Fourteen magnets turn around a small motor's stator, and this ring holds them and closes their magnetic circuit. Heights run from the joint with the rotor cap, downward.
- Cap: 29 mm outside, with a spigot 26.75 mm across and 2.4 mm long to carry the ring.
- Magnets: 4.4 mm wide, outer faces on 26.6 mm diameter, glued in from 2.4 to 18.4, with a 0.05 mm bond line. Poles alternate, at about 1.05 T.
- A fixed base, also 29 mm across, begins at 20.0. Under a hard push the rotor can sink 0.3 mm toward it and must not touch.
- Room: 32 mm across. The motor has at most 10 g to spare.
- Peak torque 150 mN m, up to 5,200 rpm.
- Dry use, black outside; 10,000 a year.

Only a magnetic material will do here, so the ring is S355 steel. Starting from tube wastes little metal, and turning and boring in one chucking keeps the wall even, which the balance needs. Electrocoat makes the outside black.

The 26.7 mm bore serves two neighbours. It presses onto the spigot with 0.05 mm of interference and leaves the magnets their glue line. A 0.3 mm lead-in at each end starts the press.

Flush with cap and base at 29 mm, the wall is 1.15 mm. Half of each magnet's flux passes through it: 1.05 × 2.2 / 1.15 = 2.0 T, so the steel is saturated and some field leaks out. Half a millimetre more would add 7 g here alone and stand proud of both neighbours, so I keep the thin wall.

At 19.6 mm long it stops 0.4 mm short of the base, more than the rotor can sink.

The part in FreeCAD (millimetres):

```python
"""Rotor sleeve, drawn upward from its end at the base (z = 0); the joint with the cap is at z = 19.6."""

import FreeCAD as App
import Part
from FreeCAD import Vector

BODY_D = 29
SLEEVE_L = 19.6
EDGE = 0.1
LEAD_IN = 0.3
STATOR_D = 23
AIR_GAP = 0.3
MAGNET_T = 1.5
MAGNET_R = STATOR_D / 2 + AIR_GAP
MAGNET_GLUE = 0.05
SLEEVE_BORE = 2 * (MAGNET_R + MAGNET_T + MAGNET_GLUE)

sleeve = Part.makeCylinder(BODY_D / 2, SLEEVE_L)
rims = [e for e in sleeve.Edges if isinstance(e.Curve, Part.Circle)]
sleeve = sleeve.makeChamfer(EDGE, rims)

sleeve = sleeve.cut(Part.makeCylinder(SLEEVE_BORE / 2, SLEEVE_L))
bore_rims = [
    e for e in sleeve.Edges
    if isinstance(e.Curve, Part.Circle) and abs(e.Curve.Radius - SLEEVE_BORE / 2) < 1e-4
]
sleeve = sleeve.makeChamfer(LEAD_IN, bore_rims)

result = sleeve
Part.show(result)
```
